- Upper half of a dividing head's rear tilt bearing: clamps the tilt and holds the pin that limits it.
- Datum: the tilt axis. The housing's trunnion is 179.92 mm across.
- Below lies the base's 180 mm cradle, 32 mm wide, its top 0.5 mm under the axis. The housing's shoulder at its inner end must not be touched.
- Two M16 x 65 socket screws, with 24 mm heads, enter the base 104 mm either side of the axis. They need 25 mm of thread. At 100 Nm each pulls 31 kN.
- An 8 x 24 mm stop pin points at the axis at mid-width, 35 degrees above horizontal on the spindle's tail side, reaching 4 mm into a groove 6 mm deep.
- The work tips the housing with 294 Nm, held by friction when clamped, or 294 / 0.088 = 3.3 kN on the pin when slack.
- Height limit: 145 mm above the axis.
- 400 a year, in coolant.

To squeeze the trunnion, the 180 mm seat is a full half circle ending at the tilt axis, so a 0.5 mm gap stays under the feet and both screws press on the trunnion. At a friction of 0.1 that holds 2 x 0.1 x 62 kN x 0.09 m = 1.1 kNm, well above 294 Nm.

The screws pull 14 mm outside the seat's radius and bend the strap, so it is ductile iron. It is sand cast with draft from its middle plane, then machined at the seat, feet and screw holes.

It is 30 mm wide in a 32 mm cradle. The 1 mm left at each side keeps it off the housing's shoulder.

The ears are 39 mm thick under the screw heads, which leaves 25.5 mm of a 65 mm screw in the base. The arch is 20 mm thick, so a 24 mm stop pin that ends flush outside shows the brief's 4 mm inside. Flush, though, its rim stands up to 0.9 mm into the counterbore of the tail-side screw, whose head has only 0.5 mm to spare there. So the pin is pressed 1 mm deeper into its reamed hole, before that screw goes in, and its rim then stands at most 0.1 mm into the counterbore. The hole goes right through, so the fitter sets the depth by what shows inside: 5 mm, still 1 mm clear of the groove's floor.

The part in OpenSCAD (millimetres):

```openscad
// Rear strap.

$fn = 96;
FINE = 360;  // facets of the large rounds
eps = 0.1;

DRAFT = 1.2;

UPRIGHT_X = 121;
CRADLE_D = 180;
STRAP_R = 110;
STRAP_W = 30;
EAR_H = 41;
EAR_R = 3;
EDGE_R = 2.5;
SEAT_CHAMFER = 0.5;
STRAP_SCREW_X = 104;
STRAP_SCREW_D = 17;
STRAP_COUNTERBORE = [25, 27];  // diameter, depth
READ_ANGLE = 145;  // where the pin stops the tilt
STOP_HOLE_D = 8;
STOP_HOLE_DEPTH = 22;


// A round about z, drafted both ways from z = 0, with rounded rims.
module drafted_round(r, steps = 16) {
    h = STRAP_W / 2;
    x = r - (h - EDGE_R) * tan(DRAFT) - EDGE_R / cos(DRAFT);
    rim = [for (i = [0:steps])
        let (a = DRAFT + (90 - DRAFT) * i / steps)
        [x + EDGE_R * cos(a), h - EDGE_R + EDGE_R * sin(a)]];
    rotate_extrude()
        polygon(concat(
            [[r, 0]],
            rim,
            [[0, h], [0, -h]],
            [for (i = [steps:-1:0]) [rim[i][0], -rim[i][1]]]
        ));
}

module strap_casting() {
    difference() {
        union() {
            drafted_round(STRAP_R, $fn = FINE);
            hull()
                for (x = [-1, 1], y = [-1, 1])
                    translate([x * (UPRIGHT_X - EAR_R), y * (EAR_H - EAR_R), 0])
                        drafted_round(EAR_R);
        }
        translate([-UPRIGHT_X - 1, -STRAP_R - 1, -STRAP_W / 2 - 1])
            cube([2 * UPRIGHT_X + 2, STRAP_R + 1, STRAP_W + 2]);
    }
}

module strap_seat() {
    r = CRADLE_D / 2;
    h = STRAP_W / 2;
    c = SEAT_CHAMFER;
    rotate_extrude($fn = FINE)
        polygon([
            [0, -h - eps], [r + c + eps, -h - eps], [r, -h + c],
            [r, h - c], [r + c + eps, h + eps], [0, h + eps]
        ]);
}

// A hole down from z = 0.
module drill(d, depth) {
    translate([0, 0, -depth])
        cylinder(d = d, h = depth + eps);
}

module strap_holes() {
    for (x = [-STRAP_SCREW_X, STRAP_SCREW_X])
        translate([x, EAR_H + 25, 0])
            rotate([-90, 0, 0]) {
                drill(STRAP_SCREW_D, EAR_H + 25 + eps);
                drill(STRAP_COUNTERBORE[0], STRAP_COUNTERBORE[1]);
            }
}

// Reamed through; the pin is pressed in until 5 mm shows inside, to clear the screw head.
module stop_hole() {
    rotate([0, 0, READ_ANGLE])
        translate([STRAP_R, 0, 0])
            rotate([0, 90, 0])
                drill(STOP_HOLE_D, STOP_HOLE_DEPTH);
}

module strap() {
    difference() {
        strap_casting();
        strap_seat();
        strap_holes();
        stop_hole();
    }
}

strap();
```
